- Role: one of the two longer sides of a welded, level frame under a solar panel on a buoy.
- Datum: the frame's outer corner, at its top face. The frame measures 310 mm along this bar and 260 mm across it.
- The panel is 308 × 258 mm, weighs about 1 kg and lies on the frame's top. It is bolted to the other two sides only.
- At each end the bar meets a side bar at 90°. That bar has a level top flange 25.4 mm wide and 4.76 mm thick, with a web of the same size hanging from its outer edge.
- Worst load: a person leans on the bar's middle with 300 N, downward.
- Spray, sun and brackish water.
- 240 a year.

Load and panel both ask for a ledge with some depth under it. Equal angle of 25.4 × 4.76 mm gives both, and it meets the side bars flush on top and outside.

Taken as simply supported, the bar sees 300 N × 310 mm / 4 = 23 N m. With a section modulus of about 720 mm³ that is 32 MPa. 6061-T6 keeps its full strength at mid-span, far from the welds, so there is ample margin.

Both ends are mitred at 45° across the flange. The corner then closes along one diagonal weld, with no notch to cut and no open end to hold water. The bar needs no holes, since the panel is bolted elsewhere. Two saw cuts make it from stock, and it is powder coated together with the welded frame.

The part in build123d (millimetres):

```python
"""Cross bar, drawn upside down: the flange's top face lies on z = 0 and the web points up.

The origin is the middle of the outer edge; the frame's corners lie at x = -155 and x = 155, and y points into the frame.
"""

from build123d import *

ANGLE = 25.4
ANGLE_WALL = 4.76
TRAY_W = 310
length = TRAY_W

with BuildPart() as part:
    with BuildSketch(Plane.YZ):
        Polygon((0, 0), (ANGLE, 0), (ANGLE, ANGLE_WALL), (ANGLE_WALL, ANGLE_WALL), (ANGLE_WALL, ANGLE), (0, ANGLE), align=None)
    extrude(amount=length / 2, both=True)
    with BuildSketch():
        Polygon((-length / 2, 0), (length / 2, 0), (0, length / 2), align=None)
    extrude(amount=ANGLE, mode=Mode.INTERSECT)

result = part.part
```
